Design the plate that closes a round vacuum pot. It lies loose and is lifted off by hand some 30 times a day. Positions run from its axis and top face.

- Pot rim: 219 mm outside, 209 mm inside. The lid must not slide off the seal.
- Seal: a flat rubber ring, 198 × 238 × 5 mm, bonded underneath.
- Window: flange 128 mm across and 4.9 mm thick, its top just below the top face; view at least 90 mm. An O-ring, 116 mm bore × 3 mm cord, seals under it.
- A 6 mm ring on the top face holds the window with four M6 × 12 bolts on a 142 mm circle, at 45° to the x axis.
- Two fittings with R1/4 taper studs stand at x = ±85 mm and enter 8 mm.
- Atmosphere: 3.6 kN in all, with a factor of three on yield.
- Resin vapour below. 500 a year.

Three jobs stack up to the thickness: a 6 mm rim, 5 mm for the rubber ring and 4 mm of tapered lead-in below it. That makes 15 mm, laser-cut from steel plate, turned underneath, milled on top and epoxy coated.

The 198 mm spigot centres the rubber and limits sliding to about 5.5 mm. The 242 mm rim overhangs the pot by 11.5 mm for the fingers.

A 110 mm opening leaves a ledge for the window inside a 130 × 5 mm recess. The O-ring groove is 2.2 mm deep, which gives 27% squeeze when the window seats. Its inner wall matches the ring's 116 mm bore, so vacuum cannot pull the ring inwards.

The bolt holes are blind, with 2.9 mm of steel below the drill point, so they need no seal. The Rp1/4 ports are tapped right through. At the groove, 7.8 mm of steel remains; a cautious estimate there is 47 MPa, a fifth of yield.

The model, in FreeCAD:

```python
"""Lid."""

import FreeCAD as App
import Part
from FreeCAD import Vector
from math import radians, tan

R14 = 13.157
BOLT_M, BOLT_PITCH = 6, 1
EDGE = 0.5  # chamfer
LID_D, LID_RIM, OPENING_D = 242, 6, 110
LID_T, SPIGOT_D = 15, 198  # the spigot keeps the gasket over the rim and the bolt holes blind
LEAD_IN, LEAD_IN_H = 2, 4  # taper on all of the spigot that stands below the gasket
RECESS_D, RECESS_H = 130, 5
ORING_D = 116
GROOVE_W = 4
GROOVE_H = 2.2
BOLT_CIRCLE = 142
BOLTS = 4
BOLT_START = 45
BOLT_TAP = 9.5
BOLT_DRILL = 11.2
FITTING_X = 85


def turned(points):
    """Revolves an outline of (radius, height) about the z axis."""
    outline = Part.makePolygon([Vector(r, 0, z) for r, z in points + points[:1]])
    return Part.Face(outline).revolve(Vector(0, 0, 0), Vector(0, 0, 1), 360)


def point(d, angle=140):
    """Height of a drill's point or of a cone."""
    return d / 2 / tan(radians(angle / 2))


SPIGOT = [(SPIGOT_D / 2, -LID_RIM), (SPIGOT_D / 2, LEAD_IN_H - LID_T), (SPIGOT_D / 2 - LEAD_IN, -LID_T)]

lid = turned([
    (OPENING_D / 2 + EDGE, -RECESS_H),
    (ORING_D / 2, -RECESS_H),  # O-ring groove
    (ORING_D / 2, -RECESS_H - GROOVE_H),
    (ORING_D / 2 + GROOVE_W, -RECESS_H - GROOVE_H),
    (ORING_D / 2 + GROOVE_W, -RECESS_H),
    (RECESS_D / 2, -RECESS_H),
    (RECESS_D / 2, 0),
    (LID_D / 2 - EDGE, 0),
    (LID_D / 2, -EDGE),
    (LID_D / 2, EDGE - LID_RIM),
    (LID_D / 2 - EDGE, -LID_RIM),
    *SPIGOT,
    (OPENING_D / 2 + EDGE, -LID_T),
    (OPENING_D / 2, EDGE - LID_T),
    (OPENING_D / 2, -RECESS_H - EDGE),
])

# Rp1/4, ISO 7-1, tapped right through
fitting = turned([(0, 0), (R14 / 2 + EDGE, 0), (R14 / 2, -EDGE), (R14 / 2, -LID_T - 1), (0, -LID_T - 1)])
holes = [fitting.translated(Vector(x, 0, 0)) for x in (-FITTING_X, FITTING_X)]

drill_d = BOLT_M - BOLT_PITCH
bolt_hole = turned([
    (0, 0),
    (BOLT_M / 2, 0),
    (BOLT_M / 2, -BOLT_TAP),
    (drill_d / 2, -BOLT_TAP),
    (drill_d / 2, -BOLT_DRILL),
    (0, -BOLT_DRILL - point(drill_d)),
]).translated(Vector(BOLT_CIRCLE / 2, 0, 0))
for i in range(BOLTS):
    holes.append(bolt_hole.rotated(Vector(0, 0, 0), Vector(0, 0, 1), BOLT_START + i * 360 / BOLTS))

result = lid.cut(holes)
Part.show(result)
```
